At the tip of each drone arm, one part joins a 16 × 14 mm carbon tube to a motor and shelters its speed controller. Taking x outboard from the motor's axis and heights from the tube's axis, the tube ends at x = −35; the motor's 2 mm plate has its underside at +2, with 2.5 mm screws at (−33, ±14) and (18, ±13.8); and the controller, 42 × 21 × 8 mm, hangs centred at x = −3, fed by three leads from inside the tube, while three 2.3 mm wires run from its outer end up to the motor. The rotor lifts with 15.5 N and twists with 0.4 N·m, the motor must be levelled at assembly, the controller needs air, folded arms lie 39.8 mm apart, and 18,000 are needed a year.

Levelling the motor means turning the mount on its tube before it is locked, so the inboard end is a slit sleeve drawn shut by two pinch screws, 11 mm either side. It takes in 28.5 mm of tube; thrust then bears on the sleeve's ends with roughly 15.5 × 49 / 19 = 40 N.

The rest is an open frame with 2.2 mm side walls, 38 mm wide, which leaves 1.8 mm between folded neighbours. A vented floor 1.8 mm thick carries the controller on its underside. A well behind the tube's end lets the supply wires down to it, and the hollow nose gives the motor wires room to turn upward.

At 18,000 a year this pays for an injection mould. PA6-GF30 is stiff and takes thread-forming screws in 2 mm holes. The mould parts at the tube's axis, with one slide for seat and slit, and the thick places are cored.

The part in CadQuery (millimetres):

```python
"""Motor mount."""

import math
import cadquery as cq

TUBE_D = 16
CORNER_R = 1.5  # corners of the floor's vents
DRAFT, MOULD_PLAY = 1, 0.15
M25 = 2.5
M25_CLEAR = 2.7
PILOT = 2  # for thread-forming screws of 2.5
CAP_HEADS = {2: (3.8, 1.5), 2.5: (4.5, 2), 4: (7, 3)}  # ISO 4762: head diameter, key
REACH = 347.5
TUBE_END = 312.5
WIRE_WAY = 13.5
SLEEVE_IN, SLEEVE_OUT, SLEEVE_HALF, SLEEVE_FLAT, SLEEVE_KNEE, SLEEVE_BEVEL = -63.5, -27, 10.5, 5.5, 5, 2
SLEEVE_CROWN, SLIT_L, SLIT_W = -33, 24, 1.2
WIRE_WELL, WELL_TOP = [(-33.5, 6.2), (-29.5, 6.2)], 5.5
FRAME_HALF = [(-37, 15.5), (-35, 17.5), (-29, 17.5), (-18, 19), (14, 19), (22.5, 16.5), (31, 10), (34, 5)]
FRAME_ROOM = [(-30, 9.5), (-27, 15.5), (-18, 16.8), (13.5, 16.8), (22.5, 14), (29.5, 8.6), (32, 4.4)]
FRAME_LOW, FRAME_TOP = -4.5, 2
FLOOR_FROM, FLOOR_TO, FLOOR_LOW, FLOOR_TOP, FLOOR_VENTS, FLOOR_VENT = -22, 19, -2.5, -0.7, (-12, -1, 10), (6, 20)
NOSE_TOP, NOSE_ROOF, NOSE_SLOT, NOSE_SLOT_AT = 7.8, 1.6, (4.5, 1.4), 26.3
NOSE_CROWN = [(22.7, 12.5), (29, 7.7), (31, 4.3)]
NOSE_CEILING = [(22.5, 11), (28, 6.8), (29.8, 3.7)]
PINCH, FORK_SCREW, NOSE_SCREW, BOSS_D, BOSS_LOW, PINCH_SEAT = (-56, 11), (-33, 14), (18, 13.8), 6.2, -7, 3.5
YOKE_POCKET, YOKE_POCKET_AT = (4, 2), (-33.3, 10.3)  # coring


def about_x(half):
    """A closed outline from its half above the x axis."""
    return [(x, -y) for x, y in half] + half[::-1]


def outline(points, z=0):
    """A closed wire through the points, at height z."""
    return cq.Wire.makePolygon([cq.Vector(x, y, z) for x, y in points], close=True)


def faceted(levels):
    """A ruled solid through half outlines, each given with its height."""
    wires = [outline(about_x(half), z) for z, half in levels]
    return cq.Workplane(obj=cq.Solid.makeLoft(wires, True))


def drafted(half, height, draft, z=0):
    """A prism with sharp corners that narrows by the draft on its way from z."""
    start = outline(about_x(half), z)
    end = start.offset2D(-abs(height) * math.tan(math.radians(draft)), "intersection")[0]
    end = end.moved(cq.Location(cq.Vector(0, 0, height)))
    return cq.Workplane(obj=cq.Solid.makeLoft([start, end], True))


def sleeve():
    """The faceted clamp round the tube."""
    lean = SLEEVE_KNEE * math.tan(math.radians(1.5 * DRAFT))
    knee = (SLEEVE_IN + lean, SLEEVE_OUT - lean, SLEEVE_HALF - lean)
    crown = (SLEEVE_IN + SLEEVE_BEVEL, SLEEVE_CROWN, SLEEVE_FLAT)
    levels = [(-SLEEVE_HALF, *crown), (-SLEEVE_KNEE, *knee), (0, SLEEVE_IN, SLEEVE_OUT, SLEEVE_HALF), (SLEEVE_KNEE, *knee), (SLEEVE_HALF, *crown)]
    return faceted([(z, [(x0, y), (x1, y)]) for z, x0, x1, y in levels])


def sleeve_room():
    """The tube's seat with its lead-in and stop, and the slit that the pinch screws draw shut."""
    r, seat = (TUBE_D + MOULD_PLAY) / 2, TUBE_END - REACH
    slit = cq.Workplane("XY", origin=(SLEEVE_IN, 0, 0)).box(SLIT_L, 2 * TUBE_D, SLIT_W, centered=(False, True, True))
    return (
        cq.Workplane("XY")
        .polyline([(SLEEVE_IN, 0), (SLEEVE_IN, r + 0.5), (SLEEVE_IN + 2, r), (seat, r), (seat, WIRE_WAY / 2), (WIRE_WELL[0][0] + 2, WIRE_WAY / 2), (WIRE_WELL[0][0] + 2, 0)])
        .close()
        .revolve(360, (0, 0, 0), (1, 0, 0))
        .union(slit)
    )


def wire_well():
    """Open below, it lets the arm's wires out of the tube to the speed controller."""
    well = drafted(WIRE_WELL, -WELL_TOP - SLEEVE_HALF, -DRAFT, WELL_TOP)
    return well.union(drafted([WIRE_WELL[0], (SLEEVE_OUT + 1, WIRE_WELL[0][1])], -SLEEVE_HALF, -DRAFT))


def pair(x, y):
    return [(x, y), (x, -y)]


def nose_room():
    """The hollow under the nose, where the phase wires turn."""
    return faceted([(0, FRAME_ROOM[-3:]), (NOSE_TOP - NOSE_ROOF, NOSE_CEILING)])


def floor():
    """Vented floor for the speed controller."""
    thick = FLOOR_TOP - FLOOR_LOW
    plane = cq.Workplane("XY", origin=(0, 0, FLOOR_LOW))
    vents = (
        plane.pushPoints([(x, 0) for x in FLOOR_VENTS])
        .rect(*FLOOR_VENT)
        .extrude(thick)
        .edges("|Z")
        .fillet(CORNER_R)
    )
    return (
        cq.Workplane("XY", origin=((FLOOR_FROM + FLOOR_TO) / 2, 0, FLOOR_LOW))
        .rect(FLOOR_TO - FLOOR_FROM, 2 * FRAME_ROOM[2][1] + 0.6)
        .extrude(thick)
        .cut(vents)
    )


mount = (
    cq.Workplane("XY")
    .polyline(about_x(FRAME_HALF))
    .close()
    .extrude(FRAME_TOP)
    .union(drafted(FRAME_HALF, FRAME_LOW, DRAFT))
    .union(faceted([(FRAME_TOP, FRAME_HALF[-3:]), (NOSE_TOP, NOSE_CROWN)]))
    .cut(drafted(FRAME_ROOM, FRAME_LOW, -DRAFT))
    .cut(cq.Workplane("XY").polyline(about_x(FRAME_ROOM[:-2])).close().extrude(FRAME_TOP))
    .cut(nose_room())
    .cut(cq.Workplane("XY", origin=(NOSE_SLOT_AT, 0, NOSE_TOP)).slot2D(*NOSE_SLOT).extrude(-NOSE_ROOF))
    .union(floor())
    .union(sleeve())
)
for spots, top, low in ((pair(*PINCH), PINCH_SEAT, BOSS_LOW), (pair(*NOSE_SCREW), FRAME_TOP, FRAME_LOW)):
    for height in (top, low):
        mount = mount.union(cq.Workplane("XY").pushPoints(spots).circle(BOSS_D / 2).extrude(height, taper=DRAFT))

# room for the pinch screws' heads
heads = (
    cq.Workplane("XY", origin=(0, 0, PINCH_SEAT))
    .pushPoints(pair(*PINCH))
    .circle(CAP_HEADS[M25][0] / 2 + 0.25)
    .extrude(SLEEVE_HALF, taper=-DRAFT)
)
pilots = (
    cq.Workplane("XY")
    .pushPoints(pair(*PINCH) + pair(*FORK_SCREW) + pair(*NOSE_SCREW))
    .circle(PILOT / 2)
    .extrude(SLEEVE_HALF, both=True)
)
clearances = cq.Workplane("XY").pushPoints(pair(*PINCH)).circle(M25_CLEAR / 2).extrude(SLEEVE_HALF)
pockets = (
    cq.Workplane("XY")
    .pushPoints(pair(*YOKE_POCKET_AT))
    .slot2D(*YOKE_POCKET)
    .extrude(-SLEEVE_HALF, taper=-DRAFT)
)
mount = (
    mount.cut(heads)
    .cut(sleeve_room())
    .cut(wire_well())
    .cut(pilots)
    .cut(clearances)
    .cut(pockets)
)

result = mount
```
